Closing the left end of an instant camera at x −63.65, this cap joins a body with 1.5 mm walls that spans y 0 to 44 and z 0.3 to 124.3, measured from the centre plane, the door's face and the table. Screws of 2 mm enter the chassis at x −65, (y, z) = (13.5, 13.5) and (6, 98.4), and the shells at x −62.45, (12, 120), (39.6, 12) and (39.6, 84). It carries a 22 mm dial at (5.9, 83.4), turned from behind, on a 12 mm encoder seated at x −67.5; a 3 mm strap eyelet at (17, 126.2), pulled with 50 N; and a soft cover over USB-C and card sockets at y 35.7, z 32 and 48. The sockets' board spans y 33.1 to 34.1 and ends at x −66.2; on its front a foam seal 4 mm high runs round them, with arms at z 22 and 62.3 that reach out to the cap. The chassis has a hood over the hinge, up to y 10.3 and z 9, which the lip must clear. Inside, the cap must retain a hinge pin at (4, 4.3) and a roller's gear at (25.5, 115.5) that ends at x −62.4, back the top cover's apron at y 7.3, and keep out daylight; 300,000 a year.

Light, strap and dial shape this cap. It is moulded in PC-ABS and painted, 5.7 mm wide with a 1.5 mm outer wall. A lip 0.95 mm thick projects 1.2 mm from the joint into the shells, so no straight gap leads in.

The strap lug is 3.4 mm thick and 6.2 mm wide. Beside the eyelet about 10 mm² remain, so 50 N gives 5 MPa. The shell screw at (12, 120) lies just below and takes the pull into the top cover.

The dial's well is open towards the rear, where a round housing backs the dial and leaves its rim free for the thumb. The port opening is 7.2 x 37 mm, with inner walls that run to the board and a shallow rebate for the soft cover.

Ribs inside shut in the hinge pin, stop the gear at x −62.7 and back the apron. Screw heads sink into 4.2 mm pockets.

The model, in CadQuery:

```python
"""Left cap."""

from math import radians, tan
import cadquery as cq

HALF, TOP, FOOT = 69.35, 124.3, 0.3
DEPTH = 44
WALL, DRAFT, SEAM, PLAY = 1.5, 0.6, 0.15, 0.1
CAP_X = HALF - 5.7
LIP_X, LIP_Y, LIP_IN, LIP_T = CAP_X - 1.2, 2, 1.85, 0.95  # the caps' lips lap shells and door
TOP_R, HINGE_R, FRONT_R = 8, 4, 5
LUG = (17, 126.2)
LUG_R = 3.1
LUG_W = 3.4
EYELET_D = 3
CLEAR = 2.3
HINGE = (HINGE_R, FOOT + HINGE_R)
SILL_Y = (8.9, 10.3)
HOOD_Z = (7.8, 9)
KEY_L = 2.9
TALL_SWITCH = 7
BOARD_T = 1
DIAL = (5.9, 83.4)
DIAL_D = 22
DIAL_X = 67.5
WELL_T = 1.2
STEM_D = 4.4
STEM_L = 2.35
ENCODER_D = 12
PORT = (35.7, 42.5)
PORT_SIZE = (7.2, 37)
PORT_X = (67, 66.3)
USB_Z = 32
CARD_Z = 48
TETHER_Z = 58.2
TETHER_D = 1.6
FLOOR_Y = 23.5
FILM_Y = FLOOR_Y - 1.2
APRON_Y = 7.3
FEED_Z = 107.5
SPREAD_Z = 115.5
BAY_Z = (FEED_Z + SPREAD_Z) / 2
WHEEL_X = 62.7
SQUEEZE = 0.29
PORT_SEAL_Z = (20, 64.3)
PORT_SEAL_W = 4
PORT_SEAL_T = 4
MAIN_Y = DEPTH - KEY_L - TALL_SWITCH  # the side of the main board that carries the parts
PORT_SEAL_Y = MAIN_Y + (1 - SQUEEZE) * PORT_SEAL_T
CAP_SCREW_X, REAR_SCREWS, LUG_SCREW, FRONT_SCREWS = 65, [(13.5, 13.5), (6, 98.4)], (12, 120), [(39.6, 12), (39.6, 84)]  # into chassis, top cover and front shell
CAP_SCREWS = [(CAP_SCREW_X, at) for at in REAR_SCREWS] + [(LIP_X, at) for at in (LUG_SCREW, *FRONT_SCREWS)]
X, Y, Z = cq.Vector(1, 0, 0), cq.Vector(0, 1, 0), cq.Vector(0, 0, 1)


def side(x):
    """Workplane with coordinates (y, z)."""
    return cq.Workplane("YZ", origin=(x, 0, 0))


def span(size, middle=0):
    return middle - size / 2, middle + size / 2


def rib(x, y, z, taper=DRAFT):
    """A block between limits. Along x it narrows by the draft, from the first limit to the second."""
    root, tip = x
    plane = cq.Plane((root, sum(y) / 2, sum(z) / 2), Y, X * (tip - root))
    return cq.Workplane(plane).rect(abs(y[1] - y[0]), abs(z[1] - z[0])).extrude(abs(tip - root), taper=taper)


def peg(at, way, d, length):
    """A boss or round pocket with 1 degree of draft."""
    return cq.Workplane(obj=cq.Solid.makeCone(d / 2, d / 2 - length * tan(radians(1)), length, cq.Vector(*at), way))


def bore(at, way, d, length):
    return cq.Workplane(obj=cq.Solid.makeCylinder(d / 2, length, cq.Vector(*at), way))


def encoder_seat(plane, d, depth):
    """Holes for an encoder's two pegs and three pins."""
    return (
        cq.Workplane(plane)
        .polarArray(d / 2 - 1.3, -45, 90, 2)
        .circle(0.8)
        .pushPoints([(1.3 - d / 2, 0)])
        .rect(1.2, 4.4)
        .extrude(depth, both=True)
    )


def cap_outline(back, inset):
    """The body's section (y, z), drawn in by `back` at the rear and by `inset` elsewhere."""
    low, high, front = FOOT + inset, TOP - inset, DEPTH - inset
    return (
        cq.Sketch()
        .push([((back + front) / 2, (low + high) / 2)])
        .rect(front - back, high - low)
        .reset()
        .vertices(">X")
        .fillet(FRONT_R - inset)
        .reset()
        .vertices("<X and >Y")
        .fillet(TOP_R - inset)
        .reset()
        .vertices("<X and <Y")
        .fillet(HINGE_R - inset)
        .reset()
    )


def lip_outline(inset):
    """The outside of a cap's lip, or what lies `inset` within it. It steps over the hood of the hinge."""
    y, z = SILL_Y[1] + SEAM + inset, HOOD_Z[1] + SEAM + inset
    return cap_outline(LIP_Y + inset, LIP_IN + inset).push([(y / 2, z / 2)]).rect(y, z, mode="s").reset()


def eyelet_barrel():
    """The eyelet's outside within the lug, as flared."""
    r = EYELET_D / 2
    return (
        cq.Workplane(cq.Plane((-CAP_X, *LUG), Z, Y * -1))
        .polyline([(0, 0), (r, 0), (r, LUG_W - 0.4), (r + 0.4, LUG_W), (0, LUG_W)])
        .close()
        .revolve(360, (0, 0), (0, 1))
    )


out, inside = X * -1, HALF - WALL

cap = side(-CAP_X).placeSketch(cap_outline(0, 0)).extrude(CAP_X - HALF, taper=DRAFT)
cap = cap.faces("<X").edges().fillet(0.8)
cap = cap.union(side(-CAP_X).placeSketch(lip_outline(0)).extrude(CAP_X - LIP_X))
hollow = inside - LIP_X
cap = cap.cut(
    side(-LIP_X)
    .placeSketch(
        lip_outline(LIP_T),
        lip_outline(LIP_T + hollow * tan(radians(DRAFT))).moved(cq.Location(cq.Vector(0, 0, -hollow))),
    )
    .loft()
)
cap = cap.cut(rib((-CAP_X, -inside), (LIP_Y, SILL_Y[1] - 0.3), (FOOT + 2.2, HOOD_Z[1] - 0.3)))

lug = (
    side(-CAP_X)
    .center(LUG[0], LUG[1] - 0.4)
    .slot2D(0.8 + 2 * LUG_R, 2 * LUG_R, 90)
    .extrude(-LUG_W, taper=DRAFT)
    .faces("|X")
    .edges()
    .fillet(0.8)
)
cap = cap.union(lug).cut(eyelet_barrel())

# the dial's housing stands out behind, and slopes away from the door
slope = (
    cq.Workplane("XY")
    .polyline([(-CAP_X, 0), (-CAP_X - 2.2, -5.5), (-HALF, -5.5), (-HALF, 1), (-CAP_X, 1)])
    .close()
    .extrude(TOP, both=True)
)
cap = cap.union(peg((-CAP_X, *DIAL), out, DIAL_D + 0.2, DIAL_X - CAP_X).intersect(slope))

# the dial's well
well = peg((-inside - 0.1, *DIAL), X, DIAL_D + 3, inside + 0.1 - DIAL_X + WELL_T)
cap = cap.union(well.cut(rib(span(2 * HALF), (-DEPTH, 1), (0, TOP), taper=0)))
cap = cap.cut(peg((-HALF, *DIAL), X, DIAL_D + 0.6, HALF - DIAL_X))
cap = cap.union(peg((-DIAL_X, *DIAL), X, 6.8, STEM_L - SEAM))
cap = cap.cut(bore((-DIAL_X, *DIAL), X, STEM_D + 0.35, STEM_L))
cap = cap.cut(encoder_seat(cq.Plane((-DIAL_X, *DIAL), Z, out), ENCODER_D, WELL_T))

within_lip = side(0).placeSketch(lip_outline(0)).extrude(HALF, both=True)
for x, at in CAP_SCREWS:
    cap = cap.union(peg((-inside - 0.1, *at), X, 6.6, inside + 0.1 - x).intersect(within_lip))
    cap = cap.cut(peg((-HALF, *at), X, 4.2, HALF - x - WALL))
    cap = cap.cut(bore((-x, *at), out, CLEAR, WALL))

cap = cap.union(rib((-inside - 0.1, -CAP_X - 0.1), span(1.2, HINGE[0]), (2.2, HINGE[1] + 1)))  # shuts the hinge pin in
cap = cap.union(rib((-inside - 0.1, -60.5), (LIP_Y + 0.2, APRON_Y), span(1.2, BAY_Z)))  # backs the top cover's apron against the nip springs
cap = cap.union(rib((-inside - 0.1, -WHEEL_X), span(10, FILM_Y), span(1, SPREAD_Z + 2.2)))  # keeps the upper roller's gear on its flat

w, h = PORT_SIZE
floor, edge = (-x for x in PORT_X)
cap = cap.union(rib((-inside, edge), (PORT[0] - w / 2 - 1.3, DEPTH - WALL), span(h + 2.6, PORT[1]), taper=0))  # the port's walls meet the board and its foam seal
cap = cap.union(rib((edge, edge + 1.1), (MAIN_Y - BOARD_T - 1.2, MAIN_Y - BOARD_T - PLAY), span(h + 2.6, PORT[1]), taper=0))

# ribs that squeeze the two arms of the port's seal; the cap's lap the shell's
for z in span(PORT_SEAL_Z[1] - PORT_SEAL_Z[0] - PORT_SEAL_W - 2 * 0.65, sum(PORT_SEAL_Z) / 2):
    cap = cap.union(rib((-inside, 2 - LIP_X), (DEPTH - LIP_IN - 0.3, PORT_SEAL_Y), span(1.1, z)))

# opening for a USB-C plug and a microSD card
cap = cap.cut(side(-HALF).center(*PORT).rect(w, h).extrude(HALF + floor).edges("|X").fillet(1.5))
cap = cap.cut(rib((floor, edge), (MAIN_Y - PLAY, PORT[0] + w / 2 - 0.5), (USB_Z - 6.5, CARD_Z + 7.5), taper=0))
cap = cap.cut(bore((floor, PORT[0], TETHER_Z), X, TETHER_D + PLAY, 1))
cap = cap.cut(side(-HALF).center(*PORT).rect(w + 2.3, h + 2.3).extrude(0.9).edges("|X").fillet(2.6))

result = cap
```
